Needed: the propeller of a small water pump, 100,000 a year. It turns at 5,000 rpm on 0.04 N m, with peaks of 0.1 N m when it starts or meets a leaf, and should move 85 L/min of chlorinated water.

Datum: the shoulder of the 4 mm shaft, z along the flow. From there the shaft is 3 mm thick, with a flat 1.1 mm from its axis, and an M3 lock nut closes on you at z 13. Seen from the nut, the shaft turns clockwise. A shroud of 42 mm bore surrounds you and starts to narrow towards a 32 mm nozzle just beyond z 13. Water comes in through slots in the shroud up to z 5. There is nothing behind you to balance or true the piece after assembly, so it has to run true as made.

The blades are thin and take knocks, so they are moulded in PBT with 30 % glass, which is stiff and hardly swells in water.

The diameter is 40 mm, which leaves 1 mm to the shroud. Three blades, each 1.6 mm thick along the axis, climb with a lead of 24 mm from where the inlet slots end. At 5,000 rpm that lead advances 2.0 m/s. The wanted flow through the ring between hub and tip, 1,190 mm², is 1.2 m/s, which leaves 40 % for slip. The true flow is to be tested.

Each blade spans 86°, so the three never overlap along the axis, and a plain two-part mould can open straight. Rounded tips let fibres slide off.

The 9 mm hub is 13 mm long and is clamped between shoulder and nut. Its bore carries the flat, so torque doesn't depend on the nut. The bore is closest in the middle, with 0.03 mm of play a side, and eases to 0.11 mm at both ends for the mould's draft.

CAD program (CadQuery, mm):

```python
"""Propeller, drawn with the shaft's shoulder at z = 13.5."""

import math
import cadquery as cq

DRAFT = 1
SHAFT_END_D = 3
SHAFT_FLAT = 1.1
PROP_D, PROP_HUB_D, PROP_Z, PROP_TOP = 40, 9, 13.5, 26.5
PROP_WAIST = (PROP_Z + PROP_TOP) / 2
BLADES, BLADE_Z, BLADE_SPAN, BLADE_T, BLADE_LEAD = 3, 18.5, 90, 1.6, 24
NOZZLE_Z = 34


def polar(r, angle):
    return r * math.cos(math.radians(angle)), r * math.sin(math.radians(angle))


def blade_sections(r0, r1, low, high):
    """Radial cuts through a helical blade, low to high about its middle."""
    turns = [BLADE_SPAN * k / 6 for k in range(7)]
    cut = cq.Wire.makePolygon([cq.Vector(r0, 0, low), cq.Vector(r1, 0, low), cq.Vector(r1, 0, high), cq.Vector(r0, 0, high)], close=True)
    return [
        cut.moved(cq.Location(cq.Vector(0, 0, BLADE_Z + BLADE_T / 2 + BLADE_LEAD * a / 360), cq.Vector(0, 0, 1), a))
        for a in turns
    ]


def loft(sections):
    return cq.Workplane(obj=cq.Solid.makeLoft(sections))


def shaft_end(z, play=0):
    r, flat = SHAFT_END_D / 2 + play, SHAFT_FLAT + play
    edge = math.sqrt(r * r - flat * flat)
    return (
        cq.Workplane("XY", origin=(0, 0, z))
        .moveTo(flat, edge)
        .threePointArc((-r, 0), (flat, -edge))
        .close()
        .val()
    )


tip = [polar(PROP_D / 2, a) for a in (18, BLADE_SPAN / 2, BLADE_SPAN - 14)]
outline = (
    cq.Workplane("XY")
    .moveTo(*polar(2, BLADE_SPAN / 2))
    .lineTo(*polar(4, 3))
    .lineTo(*polar(15, 2))
    .threePointArc(polar(18.4, 7), tip[0])
    .threePointArc(tip[1], tip[2])
    .threePointArc(polar(18.7, BLADE_SPAN - 5), polar(16, BLADE_SPAN - 2))
    .lineTo(*polar(4, BLADE_SPAN - 3))
    .close()
    .extrude(NOZZLE_Z)
)
blade = loft(blade_sections(PROP_HUB_D / 2 - 1.5, PROP_D / 2 + 1, -BLADE_T / 2, BLADE_T / 2)).intersect(outline)

# under a blade the hub's draft runs the other way
root = loft(blade_sections(PROP_HUB_D / 2 - 1, PROP_HUB_D, -10, 0)).intersect(
    cq.Workplane("XY", origin=(0, 0, BLADE_Z - 0.5))
    .circle((PROP_HUB_D + 0.1) / 2)
    .extrude(PROP_TOP - BLADE_Z + 0.5, taper=-DRAFT)
)

propeller = (
    cq.Workplane("XZ")
    .polyline([
        (0, PROP_Z),
        (PROP_HUB_D / 2 - 0.1, PROP_Z),
        (PROP_HUB_D / 2, BLADE_Z - 0.5),
        (PROP_HUB_D / 2 - 0.2, PROP_TOP),
        (0, PROP_TOP),
    ])
    .close()
    .revolve(360, (0, 0, 0), (0, 1, 0))
    .faces("<Z")
    .edges()
    .fillet(0.5)
)
for part in (blade, root):
    for k in range(BLADES):
        propeller = propeller.union(part.rotate((0, 0, 0), (0, 0, 1), 360 * k / BLADES))
for end in (PROP_Z, PROP_TOP):
    propeller = propeller.cut(loft([shaft_end(PROP_WAIST, 0.03), shaft_end(end, 0.11)]))

result = propeller
```
